In an operating room a cable pivot hangs from a square ceiling plate, 540 x 540 mm with 70 mm corner radii and 10 mm thick, on a round neck of 200 mm diameter. The plate and its anchors must be hidden by a smooth, wipeable cover that sheds no dust. It has to come off with the pivot hanging in place, and that pivot is 436 mm across. Four M5 standoffs end 35 mm below the ceiling, at ±130 mm from the neck's axis both ways. The room below the plate is free for 120 mm. The material must be flame-retardant, and 60 sets are needed a year.

A ring in one piece could never pass the 436 mm pivot, so the cover is split through the middle into two equal halves with a 2 mm seam. One mould serves both.

I vacuum-form them in flame-retardant ABS, 3 mm thick, and paint them. The sides slope by 35° and end in a 16 mm radius: easy to form and to wipe, with no ledge for dust. At the ceiling the pair is about 568 mm square, and its inside clears the lower edge of the plate by some 3 mm.

The depth of 38 mm sets the inner face on the standoffs, 35 mm down. Each half has two 6.6 mm holes for M5 screws and a half-round cut-out of 204 mm diameter, 2 mm clear of the neck. The router trims edge and cut-out after forming.

Left open, the 2 mm seam and the 2 mm gap round the neck would let dust fall into the room below. I close both with self-adhesive, flame-retardant closed-cell foam tape, 3 mm wide like the wall's edge, 2.7 mm thick and squeezed to 2 mm. After painting it is bonded to the edge of the cut-out and to the left seam edge of each half, so the halves stay alike and still come off. They are pushed together before their screws are tightened: the holes give each half 0.8 mm of play, and a seam of 3.6 mm would be more than the tape can fill.

The model, in CadQuery:

```python
"""Ceiling cover. One half, drawn upside down: z = 0 is the ceiling, z runs down from it, and the neck's axis is x = y = 0."""

import math

import cadquery as cq

WALL = 3
SEAM = 2  # closed by foam tape on each half's edge at -x
CEILING_NECK_D = 200
CEILING_COVER_HIGH = 38
CEILING_SCREWS = [(x, y) for x in (-130, 130) for y in (-130, 130)]
CLEAR = {3: 3.4, 4: 4.5, 5: 5.5, 6: 6.6, 8: 9, 10: 11, 12: 13.5, 16: 17.5}
DRAFT = 35


def ceiling_body(wall=0):
    """A drafted body with a round edge at its far end, or with a wall the room inside it."""
    inset = wall / math.cos(math.radians(DRAFT))  # the wall, measured level
    side = 2 * (294 - inset)
    plan = cq.Sketch().rect(side, side).vertices().fillet(96 - inset)
    return (
        cq.Workplane("XY", origin=(0, 0, -14))
        .placeSketch(plan)
        .extrude(CEILING_COVER_HIGH + 14 - wall, taper=DRAFT)
        .faces(">Z")
        .edges()
        .fillet(16 - wall)
    )


half = cq.Workplane("XY", origin=(0, SEAM / 2, 0)).box(
    800, 400 - SEAM / 2, 100, centered=(True, False, False)
)
neck = cq.Workplane("XY").circle((CEILING_NECK_D + 4) / 2).extrude(100)
screws = cq.Workplane("XY").pushPoints(CEILING_SCREWS).circle(CLEAR[6] / 2).extrude(100)

result = (
    ceiling_body()
    .intersect(half)
    .cut(ceiling_body(WALL))
    .cut(neck)  # foam tape on this edge closes the gap to the neck
    .cut(screws)
)
```
